This is the air drive for one long finger of a rehabilitation glove. Pressure lengthens it, vacuum shortens it, and a strip beneath turns both into bending.

Datum: x along its axis, x = 0 at the front of the base block.

- Side-opening seats, 10 mm in diameter with an 8.4 mm throat: a 2 mm wall behind x = 0; six clips 7 mm long, the first centred at x = 11.4, then every 17.5 mm; a 2 mm wall from x = 110.25.
- Beyond that wall: 6.6 mm of room, 6 mm above the axis. The tip end is shut.
- Air nipple: 9.6 mm plug, flange at x = -7.3, a 10.6 mm ridge at x = -4.35.
- The strip's sockets lie 9 mm below the axis.
- Thrust of at least 10 N at 80 kPa. Supply -60 to +120 kPa.
- Each 10.5 mm gap opens by 5.1 mm.
- 150,000 strokes, with sweat; 90,000 pieces a year.

Thrust sets the diameter. Crests of 17 mm and troughs of 11.8 mm, with a 0.4 mm wall, give a mean of 13.6 mm inside: 145 mm² × 0.08 MPa = 11.6 N. The crests clear the sockets by 0.5 mm.

A core can't be drawn from folds, so the piece is blown, in polyether TPU of 92 Shore A. It is soft enough to fold and resists sweat.

- Each 10.5 mm gap holds four folds, and each end gap three. Opening by 5.1 mm takes 1.3 mm a fold, on a pitch and depth of 2.6 mm.
- Plain 10 mm necks fill the clips. Their wall is 0.5 mm, thicker than the folds', to resist vacuum and the clips' lips. Only in the last 1 mm at each end, still inside the clip, does it thin to the folds' 0.4 mm.
- Beads of 11.4 mm behind both end walls carry the pull. The inlet's bead also takes the nipple's ridge.
- The inlet's 9 mm bore stretches 0.6 mm over the plug to seal. The tip ends in a closed nub 6.5 mm long.

Fold life remains to be tested.

The part in build123d (millimetres):

```python
"""Long bellows."""

from math import asin, atan2, cos, hypot, sin
from build123d import *

LONG = 6
PITCH, CLIP_L, FOLDS, END_FOLDS = 17.5, 7, 4, 3
GAP = PITCH - CLIP_L
FOLD_PITCH = GAP / FOLDS
END_GAP = END_FOLDS * FOLD_PITCH
CREST_D, NECK_D, BEAD_D, CREST_R, TROUGH_R = 17, 10, 11.4, 0.75, 0.25
TROUGH_D = 11.8  # a fold is no deeper than it is wide
SKIN, NECK_WALL, WALL_RAMP = 0.4, 0.5, 1  # the wall in the folds, the wall in necks, inlet and nub, and the length over which the second thins to the first
INLET_L, BEAD_L, NUB_L = 7.3, 2.6, 6.5
SEAT_WALL = 2  # the block's walls, and the cap's wall that holds the nub
FIT = 0.1


def clip_xs(clips):
    """The middles of an actuator's clips."""
    return [END_GAP + CLIP_L / 2 + k * PITCH for k in range(clips)]


def cap_x(clips):
    """The back of its tip cap."""
    return clip_xs(clips)[-1] + CLIP_L / 2 + END_GAP


def fold_arcs(x, count, wall):
    """One group from the neck at x: three points on each round trough and crest, outside or so far inside."""
    diameters = [NECK_D, *[CREST_D, TROUGH_D] * (count - 1), CREST_D, NECK_D]
    centres = [d / 2 - CREST_R if k % 2 else d / 2 + TROUGH_R for k, d in enumerate(diameters)]
    rises = [abs(b - a) for a, b in zip(centres, centres[1:])]
    flanks = [0, *(atan2(rise, FOLD_PITCH / 2) + asin((CREST_R + TROUGH_R) / hypot(rise, FOLD_PITCH / 2)) for rise in rises), 0]
    arcs = []
    for k, (centre, before, after) in enumerate(zip(centres, flanks, flanks[1:])):
        r = CREST_R - wall if k % 2 else -TROUGH_R - wall
        arcs.append([(x + k * FOLD_PITCH / 2 + abs(r) * sin(a), centre + r * cos(a)) for a in (-before, (after - before) / 2, after)])
    return arcs


def bellows_form(clips, inside=False, stock=0):
    """The outside of a bellows, or the room in it. The inlet runs on by stock."""
    skin, wall = (SKIN, NECK_WALL) if inside else (0, 0)
    neck, bead, shoulder, end = NECK_D / 2 - wall, BEAD_D / 2 - wall, SEAT_WALL + FIT + wall, cap_x(clips)
    inlet = [(-INLET_L - stock, 0), (-INLET_L - stock, neck), (-SEAT_WALL - BEAD_L - 0.7 + wall / 2, neck), (-SEAT_WALL - BEAD_L + wall / 2, bead),
             (-shoulder - 0.2, bead), (-shoulder, neck), (-WALL_RAMP, neck)]
    nub = [(end + WALL_RAMP, neck), (end + shoulder, neck), (end + shoulder + 0.2, bead), (end + shoulder + 1.4 - wall, bead)]
    necks = [[(x + side * (CLIP_L / 2 - WALL_RAMP), neck) for side in (-1, 1)] for x in clip_xs(clips)]
    groups = [(0, END_FOLDS), *((x + CLIP_L / 2, FOLDS) for x in clip_xs(clips - 1)), (end - END_GAP, END_FOLDS)]
    with BuildPart(mode=Mode.PRIVATE) as form:
        with BuildSketch():
            with BuildLine():
                run = inlet
                for (x, count), following in zip(groups, [*necks, nub]):
                    for arc in fold_arcs(x, count, skin):
                        Polyline(*run, arc[0])
                        ThreePointArc(*arc)
                        run = [arc[-1]]
                    run += following
                Polyline(*run)
                EllipticalCenterArc((nub[-1][0], 0), end + NUB_L - wall - nub[-1][0], bead, start_angle=0, arc_size=90)
                Line((end + NUB_L - wall, 0), inlet[0])
            make_face()
        revolve(axis=Axis.X)
    return form.part


clips = LONG

with BuildPart() as part:
    add(bellows_form(clips))
    add(bellows_form(clips, inside=True, stock=1), mode=Mode.SUBTRACT)

result = part.part
```
